Four lifting screws in a pallet robot must turn in step. Each has a gear at its lower end, and all four mesh with one central gear.

- Datum: the lower face of the ball bearing above, on the screw's axis; distances run downward.
- Shaft: 20 mm, with a key 6 wide and 20 long from 4.5 to 24.5. A circlip's groove starts at 29.
- The bearing's inner ring is 32 across its shoulder. Only that ring may be touched.
- Central gear: 112 teeth, module 2.5, 20 degrees, centre 200 away, teeth from 9 to 29.
- One of the four also meets a 24-tooth pinion, 90 away at the same height. It passes on the torque for all: 130 N m at peak. The four must be interchangeable.
- 75 rpm, both directions, greased, short runs.
- 800 a year.

The centre distance of 200 mm gives 48 teeth, which also suits the pinion at 90 mm. The teeth are 20 mm wide, like their mates.

The gear that meets the pinion sets the strength for all four. At peak its teeth carry 130 / 0.06 = 2.2 kN. With a form factor of 0.4 that is 2,200 / (20 x 2.5 x 0.4) = 110 MPa. Being driven on one side and driving on the other, its teeth bend both ways. Case-hardened 16MnCr5 takes that and resists wear.

A hub 31 mm across and 9 mm long rises to the bearing. It touches the inner ring only, sets the teeth at the right height, and lengthens the bore for the key. The circlip holds the gear from below.

The blank is turned, broached and hobbed, and the bore is ground after hardening. Each tooth is thinned by 0.08 mm for backlash.

The part in build123d (millimetres):

```python
"""Screw gear. z = 0 is its lower face, 29 below the bearing's lower face, and z points up to the bearing."""

import math
from functools import cache
from build123d import *

UP = (Align.CENTER, Align.CENTER, Align.MIN)


def polar(radius, angle):
    return radius * math.cos(math.radians(angle)), radius * math.sin(math.radians(angle))


KEYWAY = {14: (5, 3, 2.3), 19: (6, 3.5, 2.8), 20: (6, 3.5, 2.8), 22: (6, 3.5, 2.8)}  # DIN 6885: width, depth in shaft, in hub
LEAD_IN = 0.5  # chamfer of bores, spigots and shaft ends
FACING = 0.5  # milled off raw plate where a seat must be flat
FLOOR_Z = 26
FLOOR_T = 5
FLOOR_TOP = FLOOR_Z + FLOOR_T
BLOCK_H = 40
BLOCK_TOP, SHIM_T = FLOOR_TOP + BLOCK_H, 1
MODULE, BACKLASH = 2.5, 0.08  # backlash: off each gear's teeth
SCREW_TEETH = 48
GEAR_Z, GEAR_W, GEAR_BORE, GEAR_HUB = 42, 20, 20, 31
BASE_T = 12
BASE_FACE = BLOCK_TOP + SHIM_T - FACING + BASE_T  # raw top of the plate that carries the screws' bearings
BASE_TOP = BASE_FACE - FACING  # its seats, spot-faced after welding
BASE_Z = BASE_TOP - BASE_T  # the bearing's lower face, where the hub ends


def rims(part, *circles):
    """The round edges about z at these (diameter, height)."""
    edges = part.edges().filter_by(GeomType.CIRCLE)
    return [e for e in edges for d, z in circles if abs(e.radius - d / 2) < 1e-3 and (e.arc_center - Vector(0, 0, z)).length < 1e-3]


def gear_outline(teeth):
    """Involute spur teeth of 20 degrees, one of them on +x."""
    pitch = MODULE * teeth / 2
    base, tip, root = polar(pitch, 20)[0], pitch + MODULE, pitch - 1.25 * MODULE
    involute = lambda r: math.degrees(math.tan(math.acos(base / r)) - math.acos(base / r))
    half = lambda r: math.degrees((math.pi * MODULE / 2 - BACKLASH) / (2 * pitch)) + involute(pitch) - involute(max(r, base))
    low, step = max(base, root), 360 / teeth
    edges = []
    for k in range(teeth):
        flank = lambda r, side: polar(r, k * step + side * half(r))
        for side in (-1, 1):
            edges.append(Edge.make_three_point_arc(flank(low, side), flank((low + tip) / 2, side), flank(tip, side)))
            if low > root:
                edges.append(Edge.make_line(flank(root, side), flank(low, side)))
        edges.append(Edge.make_three_point_arc(flank(tip, -1), flank(tip, 0), flank(tip, 1)))
        edges.append(Edge.make_three_point_arc(flank(root, 1), polar(root, (k + 0.5) * step), polar(root, (k + 1) * step - half(root))))
    return Face(Wire(edges))


def hub_keyway(shaft):
    width, _, depth = KEYWAY[shaft]
    with BuildSketch() as keyway:
        Rectangle(shaft / 2 + depth, width, align=(Align.MIN, Align.CENTER))
    return keyway.sketch


def keyed_gear(teeth, width, bore, hub=0, hub_d=GEAR_HUB):
    """A spur gear on z = 0, with a hub above it."""
    with BuildPart() as gear:
        extrude(gear_outline(teeth), width, dir=(0, 0, 1))
        if hub:
            Cylinder(hub_d / 2, width + hub, align=UP)
        Hole(bore / 2)
        chamfer(rims(gear, (bore, 0), (bore, width + hub)), LEAD_IN)
        extrude(hub_keyway(bore), width + hub, mode=Mode.SUBTRACT)
    return gear.part


@cache
def make_screw_gear():
    return keyed_gear(SCREW_TEETH, GEAR_W, GEAR_BORE, BASE_Z - GEAR_Z - GEAR_W)


result = make_screw_gear()
```
